- Closes the base of a ceiling-hung robot and carries all its connections.
- Datum: the centre of the base's mounting face. The plate lies in a recess 124.5 mm across and 5 mm deep, round a 96 mm opening. Four M4 threads wait in the recess on a 112 mm circle, at 0°, 90°, 180° and 270°.
- The base hangs from a 20 mm steel plate with a 128 mm hole, through which everything plugs in from above. Nothing may stand proud of the mounting face but the connectors.
- One 90-pin socket at the centre: body 60 x 30 mm, flange 84 x 38 mm, M4 screws 37 mm each side on the long axis.
- One air inlet and one exhaust silencer, each M8 with a 13 mm body.
- Sealed against hosing. 24 a year.

This is a flat disc with openings, so I cut it by laser from 4.76 mm 304, then tap and countersink it. In the 5 mm recess it sits 0.24 mm below the mounting face. The 124 mm diameter drops in with 0.25 mm all round.

The thickness also does the work of nuts: it holds nearly seven turns of M4 for the socket and almost four of M8 for the air fittings. Nobody has to reach behind the plate.

The socket passes through a 61 x 31 mm opening. Air inlet and exhaust fitting sit 32 mm from the centre on the short axis, which leaves 6.5 mm between each body and the socket's flange and keeps them inside the 96 mm opening.

Countersunk screws keep the outside flush. Sealant under the rim and under the socket's flange closes both joints, and thread sealant closes the four threads that go right through.

The exhaust leaves through a tube fitting like the air inlet's, with the same M8 thread and 13 mm body, and the silencer sits at the far end of its hose, outside the washed area. In the plate itself the silencer would let hose water in. The hole in the steel plate forms a cup over this part, where water can stand 20 mm deep; the silencer is porous and only 10 mm high, so water would seep through it to the arm's electrics.

I ask the cell's designer to lay this 6 mm hose beside the air supply's and to hold the silencer at its end. The hose must be on before the cell is first washed, because an open fitting lets water straight in.

The model, in build123d:

```python
"""Plug plate. z = 0 is its inner face, on the recess's floor 5 mm inside the base's mounting face; +z points out of the base."""

import math
from build123d import *

PLATE = 4.76
PITCH = {2: 0.4, 2.5: 0.45, 3: 0.5, 4: 0.7, 5: 0.8, 6: 1, 8: 1.25, 10: 1.5, 12: 1.75, 16: 2, 20: 2.5}
CLEAR = {2: 2.2, 2.5: 2.7, 3: 3.4, 4: 4.5, 5: 5.5, 6: 6.6, 8: 9, 10: 11, 12: 13.5}
PLUG_PLATE = 124
PLUG_PCD = 112
PLUG, PLUG_SCREWS, AIR_AT, VENT_AT = (60, 30), [(-37, 0), (37, 0)], (0, 32), (0, -32)
HOLE_TABLE = []   # each drilled hole of the pieces built so far, as on a drawing


def top(z):
    return Plane.XY.offset(z)


def ring(count, circle, start=0, at=(0, 0)):
    turns = [math.radians(start + 360 * k / count) for k in range(count)]
    return [(at[0] + circle / 2 * math.cos(a), at[1] + circle / 2 * math.sin(a)) for a in turns]


def recess(plane, d, depth, spots=((0, 0),), mode=Mode.SUBTRACT):
    with BuildSketch(plane) as circles:
        with Locations(*spots):
            Circle(d / 2)
    extrude(circles.sketch, -depth, mode=mode)


def boss(plane, d, height, spots=((0, 0),)):
    recess(plane, d, -height, spots, Mode.ADD)


def listed(plane, spots, **hole):
    HOLE_TABLE.extend(dict(at=plane.from_local_coords(p), along=-plane.z_dir, **hole) for p in spots)


def tap(plane, spots, size, depth, blind=True, pitch=None):
    pitch = pitch or PITCH[size]
    recess(plane, size, depth, spots)
    if blind:
        recess(plane, size - pitch, depth + 2.5 * pitch, spots)
    listed(plane, spots, kind="tap", d=size, depth=depth, pitch=pitch, blind=blind)


def countersink(plane, spots, size, depth):
    """For ISO 10642 screws."""
    head = 2.24 * size
    recess(plane, CLEAR[size], depth, spots)
    with Locations(*[plane * Pos(*p) for p in spots]):
        Cone(size / 2, head / 2, (head - size) / 2, align=(Align.CENTER, Align.CENTER, Align.MAX), mode=Mode.SUBTRACT)
    listed(plane, spots, kind="sink", d=CLEAR[size], depth=depth, head=head)


def rounded(w, h, r, plane=Plane.XY, at=(0, 0), turn=0):
    with BuildSketch(plane) as sketch:
        with Locations(at):
            RectangleRounded(w, h, r, rotation=turn) if r else Rectangle(w, h, rotation=turn)
    return sketch.sketch


with BuildPart() as plate:
    boss(top(0), PLUG_PLATE, PLATE)
    extrude(rounded(PLUG[0] + 1, PLUG[1] + 1, 3), PLATE, mode=Mode.SUBTRACT)
    countersink(top(PLATE), ring(4, PLUG_PCD), 4, PLATE)
    tap(top(PLATE), PLUG_SCREWS, 4, PLATE, False)
    tap(top(PLATE), [AIR_AT, VENT_AT], 8, PLATE, False)   # both take tube fittings; the vent's hose leads to a silencer outside the washed area

result = plate.part
```
